A mower's engine drives a 1.5 kW generator by V-belt. The engine pulley has a datum diameter of 93.5 mm and turns at 3,000 rpm. The generator wants about 4,400 rpm. Design its pulley.

Datum: the shoulder on the generator's shaft. From there the shaft is 17 mm in diameter and 21 mm long. A 5 mm key stands 2 mm proud, with 11 mm of straight side. The belt's centre runs 11 mm from the shoulder. A 28 mm washer and a bolt in the shaft's end hold the pulley on.

The belt is a cogged one of ISO section A, 13 × 8 mm. The guard's walls are 58 mm from the axis. Expect about 4 N·m, with grass dust and damp inside the guard. Annual quantity: 500.

The speed ratio fixes the diameter: 93.5 × 3,000 / 4,400 is about 64 mm. A datum diameter of 63.5 mm gives 4,417 rpm. Only a cogged belt bends round so small a pulley; a plain one of section A wants about 75 mm. The rim is then 70 mm across, with a 34° groove 12 mm deep.

The pulley is 22 mm wide, so the groove's centre falls on the belt line at 11 mm. It also stands 1 mm past the shaft's end, which lets the washer clamp the pulley against the shoulder.

Bore and groove are turned in one chucking, so the belt runs true. Free-cutting steel suits this, as the load is small. The torque puts 4 / 0.0085 = 470 N on the key, or 21 MPa over its 11 × 2 mm side. The keyway is broached through. Between it and the groove's root, 12 mm of steel remains.

CAD program (CadQuery, mm):

```python
"""Generator pulley."""

import math
import cadquery as cq

KEYS = {4: (4, 2.5, 1.8), 5: (5, 3, 2.3), 8: (7, 4, 3.3)}  # DIN 6885 height, depth in shaft, depth in hub
GENERATOR_SHAFT_D = 17
PULLEY_W = 22
PULLEY_D = (100, 70)
BELT_SECTION, BELT_ANGLE, GROOVE_DEPTH = (13, 8), 34, 12  # ISO 4184 section A, in ISO 4183 grooves for datum diameters to 118


def keyway_depth(bore, width):
    return bore / 2 + KEYS[width][2]


def groove_half_width(depth):
    return BELT_SECTION[0] / 2 - depth * math.tan(math.radians(BELT_ANGLE / 2))


d = PULLEY_D[1]
bore = GENERATOR_SHAFT_D
key = 5

middle, mouth, root = -PULLEY_W / 2, groove_half_width(0), groove_half_width(GROOVE_DEPTH)

groove = (
    cq.Workplane("XZ")
    .polyline([
        (d / 2, middle + mouth),
        (d / 2 - GROOVE_DEPTH, middle + root),
        (d / 2 - GROOVE_DEPTH, middle - root),
        (d / 2, middle - mouth),
    ])
    .close()
    .revolve(360, (0, 0), (0, 1))
)
keyway = cq.Workplane("XY", origin=(0, 0, -PULLEY_W)).box(
    keyway_depth(bore, key), key, PULLEY_W, centered=(False, True, False)
)

wheel = (
    cq.Workplane("XY", origin=(0, 0, -PULLEY_W))
    .circle(d / 2)
    .circle(bore / 2)
    .extrude(PULLEY_W)
    .faces("|Z")
    .edges()
    .chamfer(0.5)
    .cut(groove)
    .cut(keyway)
)

result = wheel
```
